In a toy dart launcher, every turn of a crank must move the dart belt on by one place and then hold it still. This cam does both. Datum: the crank's axis is z, in mm.

The belt's index wheel has its axis at right angles to the crank's, 10 to one side of it, in the plane z = 0. Six acetal pins, 3 across, stand on its face at radius 10. The face is 12.3 from the crank's axis, and the pin tips 8.7. At rest two neighbouring pins stand at z = ±5. One pin must be carried from one place to the other, a 60° step, in at most 150° of crank turn, and the wheel locked for the rest. Seen from +z the crank turns clockwise, and the pin goes toward +z.

The crank's shoulder is at z = 3.43, and a drive pinion's at z = -12.2. Each has a 7 mm spigot with a flat 2.6 from the axis, nearly meeting at z = -4.4; the pinion is driven through you. Where the crank stops, both flats face +x, with the index wheel toward -x and its axis at y = -10. From 10° to 115° past that stop the pinion pushes a dart through the belt, which must stand still meanwhile. A step takes 0.05 N m; a jam, 0.28. Our moulds can't unscrew. Volume is 60,000 a year.

Between two pins at rest there is a gap of 10 - 3 = 7 mm. A rim 6.86 mm wide fills it with 0.07 mm on each side, so the wheel is locked while the rim's full width passes. That must last 360 - 150 = 210°. A rim of 195° with both ends bevelled, beside a thread that starts lower, at z = -8.3, would have its full width for only about 140°. That is 70° short, and for some 25° between its end and the thread's pick-up nothing would stop the wheel from running on. So the thread starts at z = -7, 0.5 mm under the waiting pin, and the rim runs on to 3 or 4° before it, without a bevel at that end; the pin clears its corner by 0.4 mm as it rises. The bevel at the rim's other end, which leads it in between the pins, lies under the end of the thread, where the next pin comes up from below and stays clear of it. The thread's upper flank takes 142° of the turn, so the full width lasts 360 - 142 - 4 = 214°. That spans the dart's push, with over 45° to spare at each end, and the thread picks up the pin some 6° after the rim lets it go.

For the step, the rim gives way to a length of thread with a 2 mm wall. It sweeps 142° in all, more than the step needs, because it picks the pin up and lets it go within its length. Both reach a radius of 11.7 mm: 0.6 mm clear of the wheel's face, with 3 mm of pin engaged, or 2.5 mm at the rim's lower edge, which is a skirt from radius 9.1 to 11.6.

PA6 runs well on acetal pins. The thread covers less than one turn, so the cavity shapes its upper flank and the core its lower one, and the mould opens straight along the axis.

The 10 mm hub fills the space between the shoulders. A bore with one flat takes a spigot from each end, with 0.04 mm of play, so crank, cam and pinion fit in one position only.

The model, in CadQuery:

```python
"""Index cam. A length of thread, which carries a pin of the index wheel across, and then a rim that fills the gap between two pins."""

from math import cos, radians, sin, tan
import cadquery as cq


def polar(radius, angle):
    return radius * cos(radians(angle)), radius * sin(radians(angle))


FINE_DRAFT = 0.6
SHUT_OFF = 3.2  # lean of the faces where the halves of the mould shut on each other
INDEX_R = 10
INDEX_PIN = 3
CRANK_KEY = 7
CRANK_FLAT = 2.6
KEY_PLAY = 0.04
CAM_R, CAM_HUB, CAM_WALL, CAM_START, CAM_SWEEP, CAM_FOOT, CAM_HALF = 11.7, 10, 2, 8, 142, -7, (INDEX_R - INDEX_PIN) / 2 - 0.07
RACK_X = (-17, -12.2)
CAM_RATE, KEY_MIDDLE = CAM_SWEEP / (CAM_HALF - CAM_FOOT), (RACK_X[1] + CAM_HALF) / 2  # degrees a mm; where the spigots of crank and drive pinion meet in the cam


def fan(radius, start, end):
    """The outline of a sector that reaches at least to that radius."""
    return [(0, 0), *(polar(1.3 * radius, start + (end - start) * k / 4) for k in range(5))]


def gain(length, draft=FINE_DRAFT):
    return abs(length) * tan(radians(draft))


def straight_fan(radius, start, end, low, high):
    return cq.Workplane("XY", origin=(0, 0, low)).polyline(fan(radius, start, end)).close().extrude(high - low)


def leaning_fan(radius, start, end):
    """A sector over the height of the cam whose two flat sides lean outward by the shut-off angle."""
    low, high = CAM_FOOT - CAM_WALL, CAM_HALF + 0.5
    outline = cq.Workplane("XY", origin=(0, 0, low)).polyline(fan(radius, start, end)).close().val()
    # the corner moves back along the bisector, and both sides move out with it
    back = gain(high - low, SHUT_OFF) / sin(radians((end - start) / 2))
    x, y = polar(-back, (start + end) / 2)
    return cq.Workplane(obj=cq.Solid.extrudeLinear(outline, [], cq.Vector(x, y, high - low)))


def crank_key(play=0.0):
    """The room for two spigots with one flat; crank and drive pinion each reach into the index cam with one, so the three fit in one position only."""
    low, high = RACK_X[1], CAM_HALF
    r, flat, grow = CRANK_KEY / 2 + play, CRANK_FLAT + play, gain(high - KEY_MIDDLE)
    round_part = (
        cq.Workplane("XZ")
        .polyline([(0, low), (r + grow, low), (r, KEY_MIDDLE), (r + grow, high), (0, high)])
        .close()
        .revolve(360, (0, 0), (0, 1))
    )
    flat_part = (
        cq.Workplane("XZ")
        .polyline([(-CRANK_KEY, low), (flat + grow, low), (flat, KEY_MIDDLE), (flat + grow, high), (-CRANK_KEY, high)])
        .close()
        .extrude(CRANK_KEY, both=True)
    )
    return round_part.intersect(flat_part)


def cam_turn(start, end):
    """A sector between two angles, screwed along the flank of the index cam's thread; the flank starts on +x."""
    low, high = CAM_FOOT - CAM_WALL - 1, CAM_HALF + 1
    turn = CAM_RATE * (low - CAM_FOOT)
    a, b = start + turn, end + turn
    middle = (a + b) / 2
    inner, outer = 2, 3 * CAM_R
    return (
        cq.Workplane("XY", origin=(0, 0, low))
        .moveTo(*polar(inner, a))
        .lineTo(*polar(outer, a))
        .threePointArc(polar(outer, middle), polar(outer, b))
        .lineTo(*polar(inner, b))
        .threePointArc(polar(inner, middle), polar(inner, a))
        .close()
        .twistExtrude(high - low, CAM_RATE * (high - low))
    )


def cam_upper_side():
    """The room over the thread, down to the middle of its wall."""
    middle = CAM_RATE * CAM_WALL / 2
    wedge = leaning_fan(2 * CAM_R, 0, CAM_SWEEP + middle - 7)
    room = cam_turn(-CAM_SWEEP - middle, middle).intersect(wedge)
    return cq.Workplane(obj=max(room.solids().vals(), key=lambda s: s.Volume()))


low, under, last = CAM_FOOT - CAM_WALL - 0.5, CAM_HALF - CAM_WALL, 357

thread = (
    cam_turn(0, CAM_RATE * CAM_WALL)
    .intersect(cq.Workplane("XY", origin=(0, 0, low)).circle(CAM_R).extrude(CAM_HALF - low))
    .intersect(straight_fan(CAM_R, 0, 200, low, CAM_HALF + 1))
)

ring = (
    cq.Workplane("YZ")
    .polyline([
        (4, CAM_HALF),
        (CAM_R, CAM_HALF),
        (CAM_R, under),
        (CAM_R - 0.1, -CAM_HALF),
        (CAM_R - 2.6, -CAM_HALF),
        (CAM_R - 2.7, under),
        (4, under),
    ])
    .close()
    .revolve(360, (0, 0), (0, 1))
)
lead_in = (
    cq.Workplane("YZ", origin=(6, 0, 0))
    .polyline([(-1, under), (0.5, under), (5.5, -CAM_HALF - 0.1), (-1, -CAM_HALF - 0.1)])
    .close()
    .extrude(8)
    .rotate((0, 0, 0), (0, 0, 1), CAM_SWEEP - 30)
)
pin_room = straight_fan(CAM_R, CAM_SWEEP - 40, CAM_SWEEP + 2, under + 0.3, CAM_HALF + 1)  # keeps the rim's start within and under the thread's wall
rim = (
    ring.intersect(straight_fan(CAM_R, CAM_SWEEP - 21, last, low, CAM_HALF + 1))
    .cut(lead_in)
    .cut(pin_room)
    .cut(leaning_fan(CAM_R, 0, 90))  # its end leans back from the thread's start
)

length = CAM_HALF - RACK_X[1]
upper_side = cam_upper_side()
lower_hub = cq.Workplane(
    obj=cq.Solid.makeCone(CAM_HUB / 2, CAM_HUB / 2 + gain(length), length, cq.Vector(0, 0, RACK_X[1]), cq.Vector(0, 0, 1))
).cut(upper_side)
upper_hub = cq.Workplane(
    obj=cq.Solid.makeCone(CAM_HUB / 2 + 0.2, CAM_HUB / 2 + 0.2 + gain(length), length, cq.Vector(0, 0, CAM_HALF), cq.Vector(0, 0, -1))
).intersect(upper_side)

cam = (
    thread.union(rim.add(lower_hub).add(upper_hub))
    .rotate((0, 0, 0), (0, 0, 1), CAM_START)
    .cut(crank_key(KEY_PLAY))
)

result = cam
```
